Top of a welded frame that carries a rotary indexing unit; 60 a year. Datum: the table's axis and the upper face.

- **Indexing unit:** a flat Ø1,135 plate, held by nine M12 screws on a 1,110 mm circle, every 30° from -120° to 120°. They reach 15 mm below the face.
- **Legs underneath:** channels 184 wide, outer faces at radius 540, at 45°, 135° and 315°. A fourth leg has a flange face on x = -300, from y = -444 to -271, and comes in to radius 400.
- **Hanging parts:** a cam housing fills x < -300 between y = ±206. The gearmotor hangs beyond it toward -y and rises to 2 mm below the face.
- **Bearing cartridge:** Ø128, at x = -440, 72 mm down, its outer face at y = 207. It draws off by 75 mm toward +y.
- **Service plug:** Ø44, 15 mm deep, at radius 448.3 and 7.5°; turned with a socket.
- **Loads:** 73 kN down, 5,990 N m of twist.

The indexing unit needs a flat seat, but its housing and motor hang where a full ring would run. So this is an open ring of S235 plate, laser cut from 20 mm and welded to the legs. Only then is it faced to 18 mm and tapped, as welding would pull a finished face out of flat.

It is Ø1,135 outside. The Ø780 bore keeps 10 mm of land inside the fourth leg.

On the motor's side the ring ends along x = -310, again 10 mm beyond that leg. On the other side it ends at y = 284. The cartridge, whose top lies only 8 mm below the seat, needs 207 + 75 = 282 mm to come off its shaft. From there the edge slants outward beside the leg at 135°, 10 mm from its flange.

The M12 threads go right through, so the screws use 15 of the 18 mm. Twist works about the middle of the nine, 168 mm from the table's axis, and loads the two end screws most: 5,990 x 0.656 / 2.52 = 1.6 kN each, where 0.656 m is their distance from that middle and 2.52 m² the sum of all nine distances squared. A Ø50 hole leaves room round the service plug.

The model, in build123d:

```python
"""Top ring. Its underside lies on z = 0, and the upper face, the brief's datum, on z = 18."""

import math
from build123d import *

FRAME_D, FRAME_BORE = 1135, 780
TOP_T = 18  # the top ring, faced after welding
LEG_W = 184
WELD_LAND, BOX_GAP = 10, 78  # the top ring ends this far beyond a leg, and this far from the cam housing for the bearing cartridge
CHORD_X = 300
MOUNTING_R = 555
MOUNTING_ANGLES = range(-120, 121, 30)
SERVICE_ANGLE = 7.5  # of the service plug
SERVICE_ROOM = 50  # the hole under it in the top ring
PITCH_R = 448.3
BOX_L = 412
DOWN = (Align.CENTER, Align.CENTER, Align.MAX)


def polar(radius, angle):
    return radius * math.cos(math.radians(angle)), radius * math.sin(math.radians(angle))


def circle_of(radius, angles, z=0):
    return [Pos(*polar(radius, a), z) for a in angles]


def ring_section(inner, outer, low, high, edge=0):
    """A rectangle between those radii and levels, to revolve; edge chamfers it."""
    with BuildSketch(Plane.XZ) as half:
        with Locations(((inner + outer) / 2, (low + high) / 2)):
            Rectangle(outer - inner, high - low)
        if edge:
            chamfer(half.vertices(), edge)
    return half.sketch


def drilled(d, depth):
    Cylinder(d / 2, depth, align=DOWN, mode=Mode.SUBTRACT)


end_x, end_y, far = -CHORD_X - WELD_LAND, BOX_L / 2 + BOX_GAP, FRAME_D / 2 + 10
slant = (LEG_W / 2 + WELD_LAND) * math.sqrt(2)  # the end runs beside the flange of the leg at 135 degrees
with BuildPart() as ring:
    revolve(ring_section(FRAME_BORE / 2, FRAME_D / 2, 0, TOP_T), Axis.Z)
    with BuildSketch():  # open for the cam box and the gearmotor
        Polygon((end_x, -far), (end_x, end_y), (-slant - end_y, end_y), (-far, far - slant), (-far, -far), align=None)
    extrude(amount=TOP_T, mode=Mode.SUBTRACT)
    with Locations(*circle_of(MOUNTING_R, MOUNTING_ANGLES, TOP_T)):
        drilled(12, TOP_T)  # M12, through
    with Locations(*circle_of(PITCH_R, [SERVICE_ANGLE], TOP_T)):
        drilled(SERVICE_ROOM, TOP_T)

result = ring.part
```
